Steel ring frames pushed into a rack come to rest against two upright stops, one on each side wall. Design the stop; the same piece should serve both sides, 1,200 a year.

Measure from the centre of the channel floor in the wall. The channel is 8 mm wide, 8 mm deep and runs 59.5 mm up and down from the centre. M3 screws come through its floor 41 mm below and 31 mm above the centre, reaching 6.5 mm in. The frames are 25 round rims of radius 114 mm, stacked at 4.8 mm pitch over the channel's height. At rest their centres must be 70 mm ahead of the channel's centreline and 107 mm out from its floor.

With the rack tipped back, a full load presses about 33 N on each stop. The stop must not scratch or shed metal, and is washed at 50 °C.

Acetal won't mark a steel rim and takes the wash, so the stop is a plain bar milled from acetal strip. It is 7.8 mm wide and 118.6 mm long, 0.2 mm free in the channel's width and at each end.

Its depth sets where the frames rest. At 15.5 mm with R3 edges on the nose, the edge's centre is 12.5 mm from the floor and 0.9 mm ahead of the centreline. The rim then rests √(117² − 94.5²) + 0.9 = 69.9 mm ahead, as asked. The round edge also gives the rim no corner to catch on.

About half the depth stays in the channel, which takes the push, so the screws only hold the stop in. Their threads are 7.5 mm deep in the back, and 6.5 mm of screw gives over two diameters of grip in plastic.

The model, in FreeCAD:

```python
"""Rear stop. Its back lies at y = 0, its nose toward +y."""

import FreeCAD as App
import Part
from FreeCAD import Vector

LENGTH = 212
PITCH = {3: 0.5, 4: 0.7}
FRONT = LENGTH / 2
SLOTS = 25
SLOT_PITCH = 4.8
SLOT_W = 3.8
FIRST_SHELF = 12.5
SLOTS_TOP = FIRST_SHELF + (SLOTS - 1) * SLOT_PITCH + SLOT_W
PAN_THREAD = 7.5
STOP_X = 35 - FRONT
STOP_SCREWS = [(STOP_X, 31), (STOP_X, 103)]
CHANNEL_W, STOP_H, NOSE_R, STOP_PLAY = 8, 15.5, 3, 0.2
STOP_W, STOP_L = CHANNEL_W - STOP_PLAY, SLOTS_TOP - FIRST_SHELF - 2 * STOP_PLAY
STOP_Z = (FIRST_SHELF + SLOTS_TOP) / 2


def drill_depth(size, thread):
    return thread + 3 * PITCH[size]


def tapped_hole(size, thread):
    """The room of a blind tapped hole, down from z = 0."""
    down = Vector(0, 0, -1)
    hole = Part.makeCylinder(size / 2, thread, Vector(0, 0, 0), down)
    drill = Part.makeCylinder((size - PITCH[size]) / 2, drill_depth(size, thread), Vector(0, 0, 0), down)
    return hole.fuse(drill).removeSplitter()


stop = Part.makeBox(STOP_W, STOP_H, STOP_L, Vector(-STOP_W / 2, 0, -STOP_L / 2))
nose_edges = [
    e for e in stop.Edges
    if abs(e.Length - STOP_L) < 0.001 and abs(e.CenterOfMass.y - STOP_H) < 0.001
]
stop = stop.makeFillet(NOSE_R, nose_edges)
for _, z in STOP_SCREWS:
    place = App.Placement(Vector(0, 0, z - STOP_Z), App.Rotation(Vector(1, 0, 0), 90))
    stop = stop.cut(tapped_hole(3, PAN_THREAD).transformed(place.toMatrix()))

result = stop
Part.show(result)
```
